Two posts stand on the base of a small tumbler turner. Heights are from the foot, sideways sizes from the middle, seen from the motor's side.

- First post: carries a gear motor by two 3.5 mm screws at ±29, 84 high. A coupling 15 mm across its corners turns through the post at height 99.
- The first post also carries a junction box by two such screws, at -44, 48 high and -60, 84 high. All four screws enter 9 mm.
- Second post: carries a turning 20 mm plastic tube, axis at height 99, at 3 rpm, with 14 N on it and 29 N under a brush.
- Base: 140 mm wide, with 4.5 mm screw holes in one line at ±18 and ±54 for each post. 4 x 45 wood screws enter the foot by 33 mm.
- A user's push puts 100 N on the first post at height 99, square to its face.
- Indoors, dry. 40,000 posts a year.

One board can do both jobs, because each post needs a large hole at the same height. That gives one part number and one set of tooling.

It is 12 mm planed pine, 140 x 132 mm, routed, with the grain standing so that the board is stiff against the push.

- **Hole:** 22 mm, centred at 100. The tube lies in its bottom, which puts the axis at 99. The coupling clears it by 2.5 mm at the tightest point. No bearing is needed: even under the brush, 29 N x 0.4 x 10 mm is only 0.12 N m of drag.
- **Foot:** four pilots, 2.8 x 28 mm, central in the thickness. With a 5 mm lever, the push loads each screw with 100 x 99/(4 x 5) = 495 N. End grain holds less than side grain, so this joint needs a test.
- **Face pilots:** 2.3 mm and 9.5 mm deep, which leaves 2.5 mm of wood behind them.
- **Top corners:** rounded to 10 mm.

CAD program (OpenSCAD, mm):

```openscad
/*
Upright. One board serves twice: it carries the motor, and its hole is the tube's bearing.

Drawn lying flat: x runs from the middle, y is the height from the foot, and the motor's side is the face at z = 12.
axis_z, motor_z and box_z are heights from under the base, which is as thick as the board; box_y runs against x.
*/

$fn = 96;

board_t = 12;
board_w = 140;
corner_r = 10;
upright_h = 132;
bearing_d = 22;
bearing_h = 100; // above the base
stand_screw_y = [-54, -18, 18, 54]; // four to an upright bear a hand's push along the tube
foot_pilot_d = 2.8;
foot_pilot_l = 28; // as deep as the full thread
pan_pilot_d = 2.3;
pan_pilot_l = 9.5;
shaft_offset = 15;
ear_pitch = 58;
tube_d = 20; // 20 mm metric pipe
box_screws = [[-8, -18], [8, 18]];
axis_h = bearing_h - (bearing_d - tube_d) / 2; // the tube lies in the bottom of the hole
axis_z = board_t + axis_h;
motor_z = axis_z - shaft_offset;
box_y = 52;
box_z = 78;
ear_holes = [for (side = [-1, 1]) [side * ear_pitch / 2, motor_z]];
box_holes = [for (s = box_screws) [box_y + s[0], box_z + s[1]]];
pan_pilots = [for (p = concat(ear_holes, box_holes)) [-p[0], p[1] - board_t]];
eps = 0.01;

module board() {
    linear_extrude(board_t)
        hull() {
            translate([-board_w / 2, 0])
                square([board_w, upright_h - corner_r]);
            for (side = [-1, 1])
                translate([side * (board_w / 2 - corner_r), upright_h - corner_r])
                    circle(r = corner_r);
        }
}

module upright() {
    difference() {
        board();

        translate([0, bearing_h, -eps])
            cylinder(d = bearing_d, h = board_t + 2 * eps);

        for (p = pan_pilots)
            translate([p[0], p[1], board_t - pan_pilot_l])
                cylinder(d = pan_pilot_d, h = pan_pilot_l + eps);

        for (x = stand_screw_y)
            translate([x, -eps, board_t / 2])
                rotate([-90, 0, 0])
                    cylinder(d = foot_pilot_d, h = foot_pilot_l + eps);
    }
}

upright();
```
